This part holds the motor behind the reducer in a robot's elbow joint. Measure from the back of the reducer's flange, which is 90 mm across with twelve M3 screws on an 84 mm circle; the screws go on into a tapped seat in the housing, bored 78 mm. The reducer's body, 74 mm across, reaches back 25.5 mm. The stator, 70 mm by 10, starts at 35 mm, and its windings stand out 5 mm at each end. The rotor runs inside it with a 0.6 mm air gap, on a shaft whose 27 × 4 mm rear bearing starts at 51.5 mm. Behind come a 56 mm brake with three M2.5 screws on a 50 mm circle, a drive board on three M2.5 posts at 31.5 mm radius, and the motor's three leads. With somebody leaning on the stretched arm, about 115 N m passes from the reducer to the housing. 300 a year.

The 0.6 mm air gap settles the process: reducer, stator and bearing seats must share one axis, so I turn them in one chucking from 6061. The 74.02 mm bore slips over the reducer's body and centres the can. The stator is bonded in a 70.05 mm seat against a small ledge, and the bearing is set in a 27.02 mm pocket in a 6 mm end web.

A 3 mm flange is clamped between reducer and housing by the same twelve screws. At 42 mm radius they share 115 N m as 228 N each, so the can needs no screws of its own. The wall is about 2 mm over the reducer, which lets the can pass the 78 mm bore, and 2.5 mm over the stator.

The web's back has a 1 mm deep pilot for the brake, six M2.5 threads for brake and posts, and a slot 8.2 × 5.2 mm for the leads.

CAD program (CadQuery, mm):

```python
"""Elbow motor can. z runs toward the brake, and the back of the reducer's flange lies at z = 12."""

import math
import cadquery as cq

SLIP, WIDE_SLIP = 0.04, 0.1  # half the first is added to the bore over the reducer's body; the second comes off the can's outside
BEARING_PLAY = 0.02  # thin rings are not pressed: they are set in a retaining compound that lets go when warmed
BOND = 0.05  # glue line of turned seats
CLEARANCE = {2.5: 2.7, 3: 3.4, 4: 4.5, 6: 6.6, 8: 9}
CAN_FLANGE, CAN_WEB, CAN_WALL, BRAKE_PILOT = 3, 6, 2, 1
INPUT_LENGTH = 6
BEARING_WIDTH = 4
STANDOFF_ANGLES = (30, 150, 270)
LEAD_SLOT = 3  # between the centres of the slot for the motor's leads

bearing, post_r, lead_angle = 27, 31.5, 230
gear_od, gear_flange, gear_pcd, gear_count, gear_screw = 90, 8, 84, 12, 3
gear_body, gear_depth = 74, 25.5
motor_od, motor_stack, motor_winding, motor_rim, motor_slot = 70, 10, 5, 2, 5.2
brake_d, brake_pcd, brake_angles = 56, 50, (0, 120, 240)

# z runs from the running seam toward the cap
can_d = gear_body + 2 * CAN_WALL
flange_z = gear_screw + 1
gear_z = flange_z + gear_flange
seat_z = gear_z + CAN_FLANGE
gear_end = gear_z + gear_depth
input_z = gear_end + INPUT_LENGTH
rotor_z = input_z + 1.5
stack_z = rotor_z + 2
stack_end = stack_z + motor_stack
web_z = stack_end + motor_winding + 1.5
can_end = web_z + CAN_WEB
brake_z = can_end - BRAKE_PILOT
can_bore = motor_od - 2 * motor_rim + 1.8
lead_r = can_bore / 2 - motor_slot / 2 - 0.3
outer = max(motor_od + 2 * CAN_WALL + 1, 2 * post_r + 8)


def polar(r, angle):
    return r * math.cos(math.radians(angle)), r * math.sin(math.radians(angle))


def spaced(count):
    """Angles of a bolt circle, which straddles the x axis."""
    return [(k + 0.5) * 360 / count for k in range(count)]


def half_section(corners):
    """Outline of a round piece from corners (diameter, z), each with an optional chamfer."""
    points = [cq.Vector(d / 2, z) for d, z, *_ in corners]
    outline = []
    for i, (_, _, *edge) in enumerate(corners):
        p = points[i]
        if edge:
            before, after = points[i - 1], points[(i + 1) % len(points)]
            outline += [p + (q - p).normalized() * edge[0] for q in (before, after)]
        else:
            outline.append(p)
    return [(p.x, p.y) for p in outline]


can_profile = [
    (gear_body + SLIP / 2, gear_z, 0.4),
    (gear_od, gear_z, 0.3),
    (gear_od, seat_z, 0.3),
    (can_d - WIDE_SLIP, seat_z),
    (can_d - WIDE_SLIP, gear_end + 2),
    (outer, gear_end + 6),
    (outer, can_end, 1),
    (brake_d + 0.1, can_end, 0.3),
    (brake_d + 0.1, brake_z),
    (bearing - 2, brake_z),
    (bearing - 2, web_z + BEARING_WIDTH),
    (bearing + BEARING_PLAY, web_z + BEARING_WIDTH),
    (bearing + BEARING_PLAY, web_z, 0.3),
    (can_bore, web_z),
    (can_bore, stack_end),
    (motor_od + BOND, stack_end),
    (motor_od + BOND, gear_end + 1, 0.5),
    (gear_body + SLIP / 2, gear_end + 1),
]

can = cq.Workplane("XZ").polyline(half_section(can_profile)).close().revolve(360, (0, 0, 0), (0, 1, 0))

flange_holes = (
    cq.Workplane("XY", origin=(0, 0, gear_z))
    .pushPoints([polar(gear_pcd / 2, a) for a in spaced(gear_count)])
    .circle(CLEARANCE[gear_screw] / 2)
    .extrude(CAN_FLANGE)
)
web_holes = (
    cq.Workplane("XY", origin=(0, 0, web_z))
    .pushPoints([polar(brake_pcd / 2, a) for a in brake_angles] + [polar(post_r, a) for a in STANDOFF_ANGLES])
    .circle(2.5 / 2)
    .extrude(CAN_WEB)
)
lead_slot = (
    cq.Workplane("XY", origin=(0, 0, web_z))
    .pushPoints([polar(lead_r, lead_angle)])
    .slot2D(LEAD_SLOT + motor_slot, motor_slot, lead_angle + 90)
    .extrude(CAN_WEB)
)

result = can.cut(flange_holes).cut(web_holes).cut(lead_slot)
```
